A tiny coreless motor drives a toy car through this pinion, at up to 0.05 mN m, and at about 12,000 rpm without load. From the face of the motor's can, a 0.8 mm shaft stands out 5 mm through a fixed nose 0.3 mm high, and the mating gear's teeth wander between 2.45 and 4.75 mm. That gear has 36 teeth of module 0.5 at 20 degrees, shifted inward by 0.4 module, with tips 18.6 mm across; the ratio is 4.5, the axes sit 10.89 to 11.04 mm apart, and a deck lies 3 mm below the shaft. The motor bears a push of 10 N along its shaft, and 200,000 pinions are fitted a year.

The ratio asks for 8 teeth, few enough to be undercut, so the profile is shifted outward by 0.4 module. Tips are shortened to 5.2 mm across to keep some land, which also clears the deck by 0.4 mm. Roots are cut 1.5 modules deep. At the closest centre distance the gear's tips still clear them by 10.89 - 9.3 - 1.45 = 0.14 mm.

The bore is blind and 4.4 mm deep. The shaft's tip bottoms in it and holds the pinion 0.6 mm off the can, clear of the nose, with no gauge. A length of 5.5 mm then covers the gear's whole wander.

Three crush ribs, 1 mm long on a 0.72 mm circle, grip the shaft. I estimate 7 N to press it on, under the motor's 10 N.

It is moulded in acetal, with teeth and bore in one half. The closed end takes a central gate, so no weld line weakens the thin ring round the shaft.

The part in FreeCAD (millimetres):

```python
"""Pinion. The end toward the motor lies on z = 0."""

import FreeCAD as App
import Part
from FreeCAD import Vector
from math import acos, asin, cos, pi, radians, sin, tan

LEAD_IN = 0.3  # chamfer of the bore's mouth
CRUSH_RIBS = 3
CRUSH_ARC = 15  # degrees of the bore that a rib takes up: so narrow that it yields and the hub is hardly stretched
CRUSH_RAMP = 0.5  # a rib's lead-in
MODULE = 0.5
PRESSURE_ANGLE = 20
PINION_TEETH = 8
SHIFT = 0.4  # outward on the pinion and inward on the gear, against undercut
PINION_THINNING = 0.05
PINION_DEDENDUM = 1.5  # modules: deep, so that the gear's tips stay clear at the closest centre distance
ROOT_FILLET = 0.3 * MODULE
PINION_D = 5.2  # tips shortened to keep their land
PINION_L = 5.5
PINION_BORE = 0.83  # blind: the shaft's tip bottoms in it and keeps the pinion off the motor's nose
PINION_GRIP_D = 0.72  # over the crests of its crush ribs: 0.08 tight
PINION_GRIP_L = 1  # it goes on with about 7 N, under the 10 N that such a motor bears along its shaft
PINION_GAP = 0.6  # from the can's face
SHAFT_OUT = 5


def ribbed_bore(d, depth, grip_d, rib_l):
    """The room of a bore that runs from its chamfered mouth on z = 0 to +z, with crush ribs at its far end."""
    bore = Part.makeCylinder(d / 2, depth)
    profile = Part.makePolygon([
        Vector(d / 2, 0, depth - rib_l - CRUSH_RAMP),
        Vector(d, 0, depth),
        Vector(grip_d / 2, 0, depth),
        Vector(grip_d / 2, 0, depth - rib_l),
        Vector(d / 2, 0, depth - rib_l - CRUSH_RAMP),
    ])
    rib = Part.Face(profile).revolve(Vector(0, 0, 0), Vector(0, 0, 1), CRUSH_ARC)
    for k in range(CRUSH_RIBS):
        bore = bore.cut(rib.rotated(Vector(0, 0, 0), Vector(0, 0, 1), k * 360 / CRUSH_RIBS))
    mouth = Part.makeCone(d / 2 + LEAD_IN, d / 2, LEAD_IN)
    return bore.fuse(mouth).removeSplitter()


def spur_outline(teeth, shift, tip_d, dedendum, thinning):
    """Involute teeth, the first on +x; below the base circle the flanks run straight to the root."""
    pitch_r = MODULE * teeth / 2
    base_r = pitch_r * cos(radians(PRESSURE_ANGLE))
    root_r = pitch_r - MODULE * (dedendum - shift)
    tip_r = tip_d / 2
    thickness = MODULE * (pi / 2 + 2 * shift * tan(radians(PRESSURE_ANGLE))) - thinning

    def involute(r):
        angle = acos(min(base_r / r, 1))
        return tan(angle) - angle

    def polar(r, angle):
        return Vector(r * cos(angle), r * sin(angle), 0)

    def flank(r, middle, side, turn=0):
        angle = middle + side * (thickness / (2 * pitch_r) + involute(pitch_r) - involute(r) + turn)
        return polar(r, angle)

    # the root fillets touch the straight flanks at foot_r and the root circle fillet_turn away from them
    fillet_r = root_r + ROOT_FILLET
    fillet_turn = asin(ROOT_FILLET / fillet_r)
    foot_r = fillet_r * cos(fillet_turn)

    radii = [base_r + (tip_r - base_r) * f for f in (0, 0.15, 0.4, 0.7, 1)]

    def flank_edges(middle, side):
        """Root fillet, straight flank and involute, from the root to the tip."""
        root = flank(root_r, middle, side, fillet_turn)
        foot = flank(foot_r, middle, side)
        centre = flank(fillet_r, middle, side, fillet_turn)
        toward_corner = (foot - centre) + (root - centre)
        toward_corner.normalize()
        curve = Part.BSplineCurve()
        curve.interpolate([flank(r, middle, side) for r in radii])
        return [
            Part.Arc(root, centre + toward_corner * ROOT_FILLET, foot).toShape(),
            Part.LineSegment(foot, flank(base_r, middle, side)).toShape(),
            curve.toShape(),
        ]

    step = 2 * pi / teeth
    edges = []
    for middle in (k * step for k in range(teeth)):
        edges += flank_edges(middle, -1)
        edges.append(Part.Arc(flank(tip_r, middle, -1), polar(tip_r, middle), flank(tip_r, middle, 1)).toShape())
        edges += reversed(flank_edges(middle, 1))
        edges.append(Part.Arc(
            flank(root_r, middle, 1, fillet_turn),
            polar(root_r, middle + step / 2),
            flank(root_r, middle + step, -1, fillet_turn),
        ).toShape())
    return Part.Face(Part.Wire(edges))


teeth = spur_outline(PINION_TEETH, SHIFT, PINION_D, PINION_DEDENDUM, PINION_THINNING)
bore = ribbed_bore(PINION_BORE, SHAFT_OUT - PINION_GAP, PINION_GRIP_D, PINION_GRIP_L)
pinion = teeth.extrude(Vector(0, 0, PINION_L)).cut(bore)

result = pinion
Part.show(result)
```
